- Job: give an electronic unit in a patrol robot's chassis something to screw to, on the inside of a 3 mm steel side wall. Nothing may show or stick out on the wall's other side.
- Each unit has two ears, one at either end, and each ear gets its own support.
- An ear is 3 mm thick and 90 mm long, and sticks out 14 mm. It has two 4.5 mm holes, 35 mm either side of its middle, for M4 × 8 button screws.
- On the smallest unit the two ears' hole lines are 74 mm apart.
- The heaviest unit weighs 0.75 kg. Expect braking and door-sill jolts; no other load.
- Dry, inside a closed chassis. Units are changed in service from the inside only.
- 120 a year.

The wall alone would give an M4 screw 3 mm of thread, and the 8 mm screw would come out on the far side. So I add a separate strip of 6 mm mild steel. The screw passes 3 mm of ear and stands 5 mm in the strip, which is more than its own diameter, and stops 1 mm short of the wall.

S235 is chosen because the strip is welded to a steel wall. It is laser-cut as a plain rectangle, 24 × 100 mm with 3 mm corners, and tapped right through at ±35 mm. The length leaves 15 mm beyond each hole's centre, so that a weld at the ends stays away from the threads. At 24 mm it supports the full width of the ear, and two strips 74 mm apart leave 50 mm free between them.

With 0.75 kg on four screws, strength decides nothing here; thread length does.

The part in build123d (millimetres):

```python
"""Driver pad."""

from functools import cache
from build123d import *

SIDES = (1, -1)


def grid(across, along, x=0, y=0):
    return [(x + i * across / 2, y + j * along / 2) for i in SIDES for j in SIDES]


PAD_T = 6
RING_CAMERAS = 6
UNITS = {
    "Computer": ((200, 130, 56), {"screen": ("HDMI", -84, -1), "audio": ("USB-A", -56, -1), "power": ("Micro-Fit 2x3", -28, -1), "lan": ("RJ45", 0, -1),
                                  "imu": ("USB-A", 28, -1), "depth": ("USB-A", 56, -1), "scanner": ("RJ45", 84, -1)}),
    "Video recorder": ((230, 100, 36), {**{f"ring{k + 1}": ("SMA", -105 + 12 * k, 1) for k in range(RING_CAMERAS)}, "head": ("RJ45", 60, 1), "rear": ("SMA", 100, 1),
                                        "front": ("SMA", -100, -1), "router": ("RJ45", -60, -1), "lan": ("RJ45", 0, -1), "power": ("Micro-Fit 2x1", 100, -1)}),
    "Router": ((100, 80, 30), {"left": ("SMA", -35, 1), "right": ("SMA", -10, 1), "lan": ("RJ45", 25, -1), "power": ("Micro-Fit 2x1", -25, -1)}),
    "Amplifier": ((100, 80, 34), {"speakers": ("Micro-Fit 2x2", -25, 1), "microphone": ("Micro-Fit 2x1", 25, 1), "audio": ("USB-A", 25, -1), "power": ("Micro-Fit 2x1", -25, -1)}),
    "Motor driver": ((190, 100, 32), {"rear motor": ("MR60", -78, 0), "rear feedback": ("Micro-Fit 2x5", -50, 0), "front feedback": ("Micro-Fit 2x5", -20, 0),
                                      "front motor": ("MR60", 10, 0), "bus": ("Micro-Fit 2x4", 42, 0), "power": ("XT90", 76, 0)}),
    "Inertial unit": ((44, 44, 22), {"data": ("USB-A", 0, -1)}),
    "Safety controller": ((100, 80, 45), {"signals": ("Micro-Fit 2x12", -25, -1), "keys": ("Micro-Fit 2x3", 15, -1)}),
    "Charge guard": ((60, 100, 24), {"battery": ("XT60", 0, 1), "dock": ("XT60", 0, -1)}),
}
EAR = 14


def unit_screws(name):
    width, height, _ = UNITS[name][0]
    return grid(width + EAR, height - 30) if height > 90 else [(s * (width + EAR) / 2, 0) for s in SIDES]


def boss(d, z0, z1, at=((0, 0),), on=Plane.XY, mode=Mode.ADD):
    with Locations(*[on.location * Pos(x, y, (z0 + z1) / 2) for x, y in at]):
        Cylinder(d / 2, abs(z1 - z0), mode=mode)


def bore(d, z0, z1, at=((0, 0),), on=Plane.XY):
    boss(d, z0, z1, at, on, Mode.SUBTRACT)


def panel(width, height, radius, at=((0, 0),), on=Plane.XY):
    with BuildSketch(on) as sketch:
        with Locations(*at):
            RectangleRounded(width, height, radius)
    return sketch.sketch


@cache
def make_driver_pad():
    with BuildPart() as pad:
        extrude(panel(24, 100, 3), PAD_T)
        bore(4, 0, PAD_T, [(0, y) for _, y in unit_screws("Motor driver")[:2]])
    return pad.part


result = make_driver_pad()
```
